- First part of the leading edge on a drone's right outer wing. The wing's edge sweeps back here, while the skins' front edge runs straight.
- Datum: the leading edge at the wing joint; x aft, y outboard.
- Leading edge: x = 0 at the joint, about 25.5 at y = 221 and 32 at y = 277.
- The aerofoil's chord is 274 mm at the joint, 13% thick, and shrinks outboard.
- The upper and lower skins, 1.15 mm thick, start at x = 27 and must lie flush.
- Ribs stand at y = 0, 49 and 150 with their front edges at x = 44. A full-depth rib closes the space at y = 277.
- Air load is about 5 N; crews grip it when rigging.
- Rain, −20 to +50 °C.
- 100 a year.

A straight skin edge and a swept nose leave a wedge, 27 mm wide at the joint and almost nothing at y = 221. Sintered PA12 can make that taper, its step and its inner walls together, without a tool.

The outer surface ends blunt at y = 221, where it is only about 1.4 mm wide; carried further it would become a feather edge. Behind it, a lip continues under the skins to x = 44 and outboard to y = 277. It lies 1.25 mm down, enough for the skin and 0.1 mm of glue, and is 1.1 mm thick. From y = 221 to 234, where the leading edge reaches the skins, nothing fills the nose ahead of x = 27. That leaves a notch up to 1.25 mm deep, with the lip bare in its first 3 mm and the skins' cut edges behind the rest. So the notch is filled with epoxy filler and sanded flush with the skins before painting. Filler can run out to nothing there, as a sintered edge can't; it costs a little handwork on each wing. The exposed nose is 2.35 mm thick, which suits hands.

Four inner walls, 1.5 mm thick, carry the ribs' lines forward into the nose. Each bay between them is open at the back, so the powder falls out. The nose is painted to match the wing.

CAD program (CadQuery, mm):

```python
"""Nose wedge right. The brief's datum lies at x = 504, y = 583, z = 0 here; z is up."""

import math
import cadquery as cq

SKIN = 1.15
BOND = 0.1  # epoxy line
SEAM = 0.15  # between two trimmed edges
LEAD_X, TRAIL_X = 504, 778
JOINT_Y = 583  # the outer wings plug on here
TIP_Y = 1112
WING = [  # along the span, leading edge, trailing edge, thickness and camber as shares of the chord
    (JOINT_Y, LEAD_X, TRAIL_X, 0.13, 0.03),
    (850, 535, TRAIL_X, 0.122, 0.03),
    (TIP_Y, 569, TRAIL_X, 0.115, 0.03),
    (1208, 598, 786, 0.105, 0.025),
    (1250, 621, 792, 0.095, 0.02),
    (1298, 657, 796, 0.085, 0.015),
    (1326, 690, 800, 0.08, 0.01),
    (1338, 718, 799, 0.07, 0.005),
    (1343, 748, 792, 0.06, 0),
]
EDGE = 0.7  # half the thickness of a trailing edge
WEDGE_X, WEDGE_Y = 531, 804  # an outer wing's leading edge begins as a wedge of its own, which ends blunt where the sweep nears this line
LIP_X = 548
LIP_T = 1.1
RIB_T = 3
OUTER_RIB_Y = (JOINT_Y + SEAM, 632, 733, 860, 1000)


def last_before(values, at):
    """The index of the last of some rising values that is not above a given one."""
    return sum(v <= at for v in values) - 1


def blend(rows, at):
    """The row at a place between the given ones, on curves that never overshoot them."""
    xs = [r[0] for r in rows]
    k = min(max(last_before(xs, at), 0), len(xs) - 2)
    h = xs[k + 1] - xs[k]
    t, out = (at - xs[k]) / h, []
    for ys in list(zip(*rows))[1:]:
        before, rate, after = ((ys[i + 1] - ys[i]) / (xs[i + 1] - xs[i]) for i in (max(k - 1, 0), k, min(k + 1, len(xs) - 2)))
        p, q = (2 * a * rate / (a + rate) if a * rate > 0 else 0 for a in (before, after))
        out.append((1 + 2 * t) * (1 - t) ** 2 * ys[k] + t * (1 - t) ** 2 * h * p + t * t * (3 - 2 * t) * ys[k + 1] + t * t * (t - 1) * h * q)
    return out


def stations(rows, start, end, step=18):
    """Places from start to end at even steps along the surface."""
    fine = [start + (end - start) * k / 400 for k in range(401)]
    sizes = [blend(rows, x)[:3] for x in fine]
    run = [0]
    for a, b in zip(sizes, sizes[1:]):
        run.append(run[-1] + math.hypot(fine[1] - start, max(abs(v - u) for u, v in zip(a, b))))
    count = max(round(run[-1] / step), 3)
    inner = [(last_before(run, s := run[-1] * k / count), s) for k in range(1, count)]
    return [start, *(fine[i] + (fine[1] - start) * (s - run[i]) / (run[i + 1] - run[i]) for i, s in inner), end]


def spline(point, start, end, count):
    """A smooth edge through point(t), t from start to end."""
    step, tiny = (end - start) / count, 1e-3
    ways = [(point(start + step * tiny) - point(start)) * (1 / tiny), (point(end) - point(end - step * tiny)) * (1 / tiny)]
    points = [point(start + step * k) for k in range(count + 1)]
    return cq.Edge.makeSpline(points, tangents=ways, parameters=list(range(count + 1)), scale=False)


def closed(a):
    """One edge closed by a line."""
    return cq.Wire.assembleEdges([a, cq.Edge.makeLine(a.endPoint(), a.startPoint())])


def foil_point(row, turn, depth=0.0):
    """On an aerofoil in the XZ plane: turn is 0 at the nose, pi at the trailing edge above and -pi below."""
    lead, trail, thick, camber = row

    def outside(turn):
        root = math.sin(turn / 2)
        u, chord = root * root, trail - lead
        half = 5 * thick * chord * (0.2969 * abs(root) - 0.126 * u - 0.3516 * u**2 + 0.2843 * u**3 - 0.1036 * u**4) + EDGE * u
        mean = camber * chord * ((0.8 * u - u * u) / 0.16 if u < 0.4 else (0.2 + 0.8 * u - u * u) / 0.36)
        return cq.Vector(lead + chord * u, 0, mean + math.copysign(half, root))

    way = (outside(min(turn + 0.01, math.pi)) - outside(max(turn - 0.01, -math.pi))).normalized()
    return outside(turn) + cq.Vector(way.z, 0, -way.x) * depth


def foil_turn(row, x):
    return 2 * math.asin(math.sqrt((x - row[0]) / (row[1] - row[0])))


def foil_side(row, start, end, depth=0.0, count=18):
    return spline(lambda turn: foil_point(row, turn, depth), start, end, count)


def wing_row(span):
    return blend(WING, max(span, JOINT_Y))


FAR = 2000
ANY = (-FAR, FAR)


def block(xs, ys, zs):
    """A box between two x, two y and two z."""
    sizes = [max(v) - min(v) for v in (xs, ys, zs)]
    return cq.Workplane("XY").box(*sizes, centered=False).translate((min(xs), min(ys), min(zs)))


def wing_nose(start, end, depth, width):
    """The outer wing's nose as a solid, some depth under the outside and some width aft from the leading edge."""
    def section(y):
        row = wing_row(y)
        turn = foil_turn(row, row[0] + width)
        return closed(foil_side(row, -turn, turn, depth)).moved(cq.Location((0, y, 0)))

    return cq.Workplane(obj=cq.Solid.makeLoft([section(y) for y in stations(WING, start, end, 40)]))


def make_nose_wedge_right():
    """Flush with the skins, which are bonded onto its lip."""
    start, end, width = OUTER_RIB_Y[0], OUTER_RIB_Y[3], LIP_X - LEAD_X + 4
    room = wing_nose(start + 1, end + 1, SKIN + BOND + LIP_T, width + 4)
    for y in (*OUTER_RIB_Y[:3], end - RIB_T / 2):
        room = room.cut(block(ANY, (y, y + RIB_T / 2), ANY))
    return (
        wing_nose(start, end, 0, width)
        .intersect(block((0, WEDGE_X - SEAM), (0, WEDGE_Y), ANY))  # from here to the skins the nose is made up with epoxy filler
        .union(wing_nose(start, end, SKIN + BOND, width))
        .intersect(block((0, LIP_X), ANY, ANY))
        .cut(room)
    )


result = make_nose_wedge_right()
```
